- Carries one brushless motor on top of a drone's arm mount. Datum: the motor's axis; X points outward along the arm.
- Motor: up to 44 mm across, so it may overhang the part. Four M3 screws come from below, on circles of 19 mm, 25 mm or one pair on each. Its shaft end needs a 9 mm hole.
- Mount below: top face from X -35 to 25, 37 mm wide, with M2.5 threads at X -21, 11 and 21, Y ±15.
- A loose key in the mount, with a 4.5 mm head at X -22.5, Y 0, has to be shut in.
- Clamp screws in 5 mm recesses at X -31, Y ±15 must stay reachable.
- Thrust is 30 N upward.
- Outdoor use; 300 a year.

Three hole patterns on one plate call for slots. Four of them, 3.2 mm wide at 45°, run from radius 9.5 to 12.5 mm and take every pattern. A 10 mm hole clears the shaft end.

Since a motor may overhang, no screw may stand above the face. The six M2.5 screws are countersunk to 5.6 mm, which goes 1.45 mm deep. A 2.5 mm sheet keeps about 1 mm of full hole under that. Thrust alone would need less.

The plate is 50 x 38 mm, from X -25 to 25. It covers the key's head and ends 3.5 mm short of the clamp screws' recesses. I use 7075-T6, laser-cut, with the countersinks made in a jig. Tumbling then takes the sharpness off the edge that the motor's leads pass, and anodising finishes it.

CAD program (build123d, mm):

```python
"""Motor plate. Origin on the motor's axis."""

from build123d import *

m25_clear = 2.7
m3_clear = 3.2
mount_length = 60
mount_screw_x = (4, 14, 46, 56)
mount_screw_span = 30
motor_plate_size = (50, 38)
motor_plate_thickness = 2.5
plate_corner = 1
motor_circles = (19, 25)
motor_shaft_hole = 10
countersink_d = 5.6  # no screw stands above the motor's face
motor_plate_x = mount_length - motor_plate_size[0] / 2


def pairs(places, span):
    """Two points, span apart across the arm, at each place along it."""
    return [(x, side * span / 2) for x in places for side in (1, -1)]


flush_holes = pairs([x - motor_plate_x for x in mount_screw_x[1:]], mount_screw_span)


def plate_outline(size):
    with BuildSketch() as outline:
        RectangleRounded(*size, plate_corner)
    return outline.sketch


def motor_slots_outline():
    inner, outer = (d / 2 for d in motor_circles)
    with BuildSketch() as outline:
        with PolarLocations((inner + outer) / 2, 4, start_angle=45):
            SlotCenterToCenter(outer - inner, m3_clear)
    return outline.sketch


with BuildPart() as plate:
    extrude(plate_outline(motor_plate_size), motor_plate_thickness)
    extrude(motor_slots_outline(), motor_plate_thickness, mode=Mode.SUBTRACT)
    Hole(motor_shaft_hole / 2)
    with Locations(Plane.XY.offset(motor_plate_thickness)), Locations(*flush_holes):
        CounterSinkHole(m25_clear / 2, countersink_d / 2, counter_sink_angle=90)

result = plate.part
```
